An air piston opens and shuts the entrance door of a vacuum chamber. A rack on the piston turns this pinion, which turns the door's shaft.

- Shaft: 10 mm in diameter, with a 3 mm cross hole 16.5 mm from its free end.
- Rack: module 1, 20°, at least 17 mm wide. Its pitch line is 16 mm from the shaft's axis, its middle 6 mm from the shaft's end.
- With the door shut, the cross hole points square at the rack, where a tooth gap lies.
- The door opens by 90°, anticlockwise seen from the door.
- Room: 18 mm round the axis, but only 11 mm on the side away from the rack; lengthwise from 2 mm beyond the shaft's end to 23.5 mm inward.
- Force: 5 bar on a 30 mm piston, 0.5 × 707 = 353 N.
- Dry room air; 100 a year.

A pitch radius of 16 mm means 32 teeth, and their tips reach 17 mm. A full gear would hit the wall that stands 11 mm from the axis. But the door turns only a quarter, which uses 8 tooth pitches. I keep 11 teeth, so that one more stands on each side of the line of mesh at both ends, and mill the rest back to a radius of 10 mm.

The teeth are 12 mm wide, centred on the rack. The full 353 N on one tooth gives about 353 / (12 × 1 × 0.365) = 81 MPa, which 303 carries without hardening. This steel also cuts freely and doesn't rust.

A hub 15 mm in diameter and 9 mm long takes the cross pin, away from the teeth. Its 3 mm hole lies in line with the middle of a tooth, which fits the rack's gap when the door is shut. The pin therefore also sets the timing.

The blank is turned in one chucking and hobbed on its bore before the sector is milled.

The part in OpenSCAD (millimetres):

```openscad
// Door pinion.

$fn = 96;

MODULE = 1;
BACKLASH = 0.1;
CROSS_D = 3;  // nominal diameter: that of the drilled hole
HINGE_D = 10;
PINION_TEETH = 32;
PINION_W = 12;
PINION_HUB_D = 15;
PINION_HUB_L = 9;
SECTOR = [-9, 1];  // first and last of the teeth that mesh: only they are left on the pinion
SECTOR_BACK = 10;  // the rest is cut back to this radius
PINION_R = PINION_TEETH * MODULE / 2;
eps = 0.01;

function polar(r, a) = [r * cos(a), r * sin(a)];

function arc(r, from, to, steps, at = [0, 0]) =
    [for (i = [0 : steps]) at + polar(r, from + (to - from) * i / steps)];

// The centre of the circle through three points.
function centre(a, b, c) =
    let (u = b - a, v = c - a)
    a + [v.y * (u * u) - u.y * (v * v), u.x * (v * v) - v.x * (u * u)] / (2 * cross(u, v));

// An involute gear of 20 degrees, with a tooth on +x.
module spur_teeth(count) {
    pitch = count * MODULE / 2;
    base = pitch * cos(20);
    root = pitch - 1.25 * MODULE;
    tip = pitch + MODULE;
    foot = max(base, pitch - MODULE);

    function involute(r) =
        let (angle = acos(min(base / r, 1)))
        tan(angle) * 180 / PI - angle;

    function flank(r) =
        polar(r, (PI * MODULE / 2 - BACKLASH) / (2 * pitch) * 180 / PI + involute(pitch) - involute(r));

    // each flank is an arc through its foot, pitch and tip points
    c = centre(flank(foot), flank(pitch), flank(tip));
    to_tip = flank(tip) - c;
    to_foot = flank(foot) - c;
    upper = arc(norm(to_tip), atan2(to_tip.y, to_tip.x), atan2(to_foot.y, to_foot.x), 8, c);
    lower = [for (i = [len(upper) - 1 : -1 : 0]) [upper[i].x, -upper[i].y]];

    circle(root, $fn = 12 * count);
    for (k = [0 : count - 1])
        rotate(360 * k / count)
            polygon(concat([[0, 0]], lower, [[tip, 0]], upper));
}

// What is left of the pinion: from the gap before its first tooth, round its back, to the gap after its last.
module sector() {
    first = (SECTOR[0] - 0.5) * 360 / PINION_TEETH;
    last = (SECTOR[1] + 0.5) * 360 / PINION_TEETH;
    root = PINION_R - 1.25 * MODULE;
    out = PINION_R + 2 * MODULE;
    lean = acos(SECTOR_BACK / root);
    polygon(concat(
        [polar(root, last)],
        arc(SECTOR_BACK, last + lean, first - lean + 360, 64),
        [polar(root, first)],
        arc(out, first, last, 48)
    ));
}

difference() {
    union() {
        linear_extrude(PINION_W)
            intersection() {
                spur_teeth(PINION_TEETH);
                sector();
            }
        cylinder(d = PINION_HUB_D, h = PINION_W + PINION_HUB_L);
    }
    translate([0, 0, -eps])
        cylinder(d = HINGE_D, h = PINION_W + PINION_HUB_L + 2 * eps);
    translate([0, 0, PINION_W + PINION_HUB_L / 2])
        rotate([0, 90, 0])
            cylinder(d = CROSS_D, h = 2 * PINION_HUB_D, center = true);
}
```
